A heavy furnace door swings by hand on two fixed steel pins. Design the bearing between each pin and its door arm.

- The pin is hardened and ground, 29.95 mm in diameter.
- The arm is 40 mm thick, with a slot 35.1 mm wide along the arm and 42 mm long across it. The arm must be free to slide 4 mm along the slot, so the door can settle on its seal.
- At the upper hinge the arm stands on a thrust bearing, and the pin's head is 42 mm above that. The head must never press on the arm. At the lower hinge the room is 45 mm.
- The door's weight pulls or pushes each arm lengthwise with 2.2 kN.
- Travel is 95°, a few times a day, with grease. The handle is 1180 mm from the hinge, and friction should hardly be felt there.
- 24 a year.

Two movements meet here: the door turns on the pin, and the arm slides sideways. The bush separates them. Its bore turns on the pin, and two outer flats slide in the arm's slot and keep the bush from turning in it.

It is turned from CuSn12 bronze, which runs well on hardened steel with grease, and the flats are milled. The bore is 30 mm, 0.05 over the pin. The outside is 38 mm, which leaves the 4 mm of slide in a 42 mm slot. The flats are 35 mm apart and leave 2.5 mm of wall.

The length is 41.5 mm, 1.5 more than the arm. The pin's head meets the bush before it can reach the arm, and 0.5 mm of end play remains at the upper hinge.

At a friction of 0.15, both bushes together cost 2 × 0.15 × 2,200 × 15 / 1180 = 8 N at the handle.

The part in CadQuery (millimetres):

```python
"""Hinge bush."""

import cadquery as cq

PIN_D = 30
BUSH_D = 38
ARM_T = 40
ARM_END_PLAY = 2  # under the head of a hinge pin
BUSH_L = ARM_T + ARM_END_PLAY - 0.5
BUSH_FLATS = 35

# longer than the arm is thick, so that only the thrust bearing carries the door
sleeve = cq.Workplane("XY").circle(BUSH_D / 2).circle(PIN_D / 2).extrude(BUSH_L)

# Two flats on the bush, along z; they look along x.
flats = cq.Workplane("XY").rect(BUSH_FLATS, 2 * BUSH_D).extrude(BUSH_L)
sleeve = sleeve.intersect(flats)

result = sleeve
```
